On a model yacht's mast we need an anchor point for the jib's two upper lines, 987 up from the rig's pivot and facing forward. The mast there is a plain carbon tube, 15 mm outside, and it must not be drilled.

Both lines are 0.6 mm braid, tied at one point. They lead down and forward at about 20° to the mast, and together pull some 10 N in the strongest wind we sail in. Knots have to be tied with fingers, so leave some space beside the mast. The anchor lives outdoors in sun and water, high up, where every gram tips the boat. One per boat, 40 boats a year.

With no hole allowed in the mast, the fitting has to be a ring glued round it. Its bore is 15.2, which leaves 0.1 for glue all round.

The ring is 12 high to resist tilting. The eye's centre is 17 ahead of the mast's axis, so 10 N makes about 160 N mm, and the edge pressure over that height stays below 0.5 MPa. The same 17 leaves 8 mm between the 3 mm eye and the mast, enough to pass and tie the line.

In plan it is two circles joined by tangents, 10 and 4 in radius, which leaves about 2.5 of material outside both holes. I mill it from phenolic laminate: stiff, light, steady in the wet, and free of tooling at 40 a year. The edges of both holes are bevelled by 0.4 so that the eye doesn't cut the braid. A line tied through the eye also runs over the outline's edges at the nose, and would chafe on square ones, so the outline has the same 0.4 bevel all round, top and bottom.

The model, in FreeCAD:

```python
"""Hound. The origin is on the mast's axis at the ring's underside, 981 up from the rig's pivot; x points forward."""

import math

import FreeCAD as App
import Part
from FreeCAD import Vector

GLUE = 0.1  # glue line, all round the mast
BEVEL = 0.4
MAST_D = 15
EYE_HOLE = 3
HOUND_HEIGHT = 12
HOUND_REACH = 17
HOUND_RIM = 2.5


def polar(length, degrees):
    return Vector(length * math.cos(math.radians(degrees)), length * math.sin(math.radians(degrees)), 0)


def pear(big, small, reach):
    """Two circles of these radii, reach apart along x, joined by their tangents."""
    angle = math.degrees(math.acos((big - small) / reach))
    tip = Vector(reach, 0, 0)
    outline = Part.Wire([
        Part.Arc(polar(big, angle), Vector(-big, 0, 0), polar(big, -angle)).toShape(),
        Part.LineSegment(polar(big, -angle), tip + polar(small, -angle)).toShape(),
        Part.Arc(tip + polar(small, -angle), Vector(reach + small, 0, 0), tip + polar(small, angle)).toShape(),
        Part.LineSegment(tip + polar(small, angle), polar(big, angle)).toShape(),
    ])
    return Part.Face(outline)


def hound_outline():
    return pear(MAST_D / 2 + HOUND_RIM, EYE_HOLE / 2 + HOUND_RIM, HOUND_REACH)


outline = hound_outline()
hound = outline.extrude(Vector(0, 0, HOUND_HEIGHT))
hound = hound.cut(Part.makeCylinder(MAST_D / 2 + GLUE, HOUND_HEIGHT))
hound = hound.cut(Part.makeCylinder(EYE_HOLE / 2, HOUND_HEIGHT, Vector(HOUND_REACH, 0, 0)))
# Holes and outline alike: the lines run over both
hound = hound.makeChamfer(BEVEL, [e for e in hound.Edges if e.BoundBox.ZLength < HOUND_HEIGHT / 2])

result = hound
Part.show(result)
```
